Please design the retainer that stops a thin ball bearing from creeping forward off its oval cam. Heights are from the cam's front face, z = 0, which is level with the bearing's inner ring.

That ring's bore is oval, 45.83 by 44.59 mm, with a 0.3 mm chamfer, and its outside about 48.8 mm. The outer ring, 55 mm in bore at the front, turns at another speed and ends at z = 1.325; the retainer must not stand beyond it. The cam has a recess 40 mm across and 1.5 mm deep, four M3 threads on a 32 mm circle from 45°, and four M5 threads on the same circle from 0°, which pullers must reach. Countersunk M3 × 8 screws, with heads 1.65 mm high, are in stock.

A 14 mm shaft with a 5 mm key, 16 mm across and lying at 0°, passes through and drives the cam alone, whose bore and keyway are 16.3 mm across. The load is only the bearing's light creep, in grease, at 2,000 rpm. Volume: 5,000 a year.

Only 1.325 mm is free in front of the bearing, less than the 1.65 mm height of a screw head. So the disc also fills the cam's recess. A 1.5 mm pilot brings it to 2.825 mm where the screws sit, enough for 6.3 mm countersinks that bring the heads flush. The pilot is 39.96 mm across, an easy fit that still centres the disc.

The rim is 47 mm across. It overlaps the bearing's inner ring by 0.58 mm on the long axis, 0.28 mm of it beyond the chamfer, and by 1.2 mm on the short one. It stays well clear of the outer ring.

Bore and keyway stand 0.15 mm off the shaft and the key's sides, and 0.45 mm off the key's top, so the disc carries no torque. Four 5.3 mm holes let the pullers' M5 screws through.

With so light a load, plain C45 will do. The disc is turned and parted from bar, drilled and countersunk, and its keyway is broached.

The model, in FreeCAD:

```python
"""Front disc. Keeps the wave bearing against the cam's shoulder.

Here z = 0 is the pilot's end, on the floor of the cam's recess; the cam's front face is at z = 1.5.
"""

import math

import FreeCAD as App
import Part
from FreeCAD import Vector

EDGE = 0.3
M3_CLEAR = 3.4
COUNTERSINK_D = 6.3  # ISO 15065, for M3
CAM_CIRCLE = 32
SCREWS = 4  # in each set
DISC_SCREW_ANGLE = 45
WAVE_INNER_WIDTH, WAVE_OUTER_WIDTH = 6.35, 9
BORE_D = 14
KEY_WIDTH, KEY_ACROSS = 5, 16.3  # keyway 5 JS9, DIN 6885
DISC_D = 47
DISC_RIM = (WAVE_OUTER_WIDTH - WAVE_INNER_WIDTH) / 2
PILOT_D, PILOT_LENGTH, PILOT_PLAY = 40, 1.5, 0.04
DISC_WIDTH = DISC_RIM + PILOT_LENGTH
DISC_HOLE_D = 5.3
DISC_SHAFT_GAP = 0.15  # round shaft and key, which pass through the disc and fit in the cam alone
DISC_BORE = BORE_D + 2 * DISC_SHAFT_GAP


def rims(part, *places):
    """The circular edges about Z at each (diameter, z)."""
    return [e for e in part.Edges if isinstance(e.Curve, Part.Circle) for d, z in places
            if abs(e.Curve.Radius - d / 2) < 1e-4 and (e.Curve.Center - Vector(0, 0, z)).Length < 1e-4]


def keyway(length, gap=0):
    width = KEY_WIDTH + 2 * gap
    return Part.makeBox(KEY_ACROSS - BORE_D / 2 + gap, width, length, Vector(0, -width / 2, 0))


def polar(radius, count, start=0):
    angles = [math.radians(start + i * 360 / count) for i in range(count)]
    return [Vector(radius * math.cos(a), radius * math.sin(a), 0) for a in angles]


pilot = PILOT_D - PILOT_PLAY
disc = Part.makeCylinder(pilot / 2, PILOT_LENGTH)
disc = disc.fuse(Part.makeCylinder(DISC_D / 2, DISC_RIM, Vector(0, 0, PILOT_LENGTH))).removeSplitter()
disc = disc.cut(Part.makeCylinder(DISC_BORE / 2, DISC_WIDTH))
disc = disc.makeChamfer(EDGE, rims(disc, (pilot, 0), (DISC_D, DISC_WIDTH), (DISC_BORE, DISC_WIDTH)))
disc = disc.cut(keyway(DISC_WIDTH, DISC_SHAFT_GAP))

for p in polar(CAM_CIRCLE / 2, SCREWS):
    disc = disc.cut(Part.makeCylinder(DISC_HOLE_D / 2, DISC_WIDTH, p))

sink = (COUNTERSINK_D - M3_CLEAR) / 2  # depth of the 90 degree countersink
for p in polar(CAM_CIRCLE / 2, SCREWS, DISC_SCREW_ANGLE):
    disc = disc.cut(Part.makeCylinder(M3_CLEAR / 2, DISC_WIDTH, p))
    disc = disc.cut(Part.makeCone(M3_CLEAR / 2, COUNTERSINK_D / 2, sink, p + Vector(0, 0, DISC_WIDTH - sink)))

result = disc
Part.show(result)
```
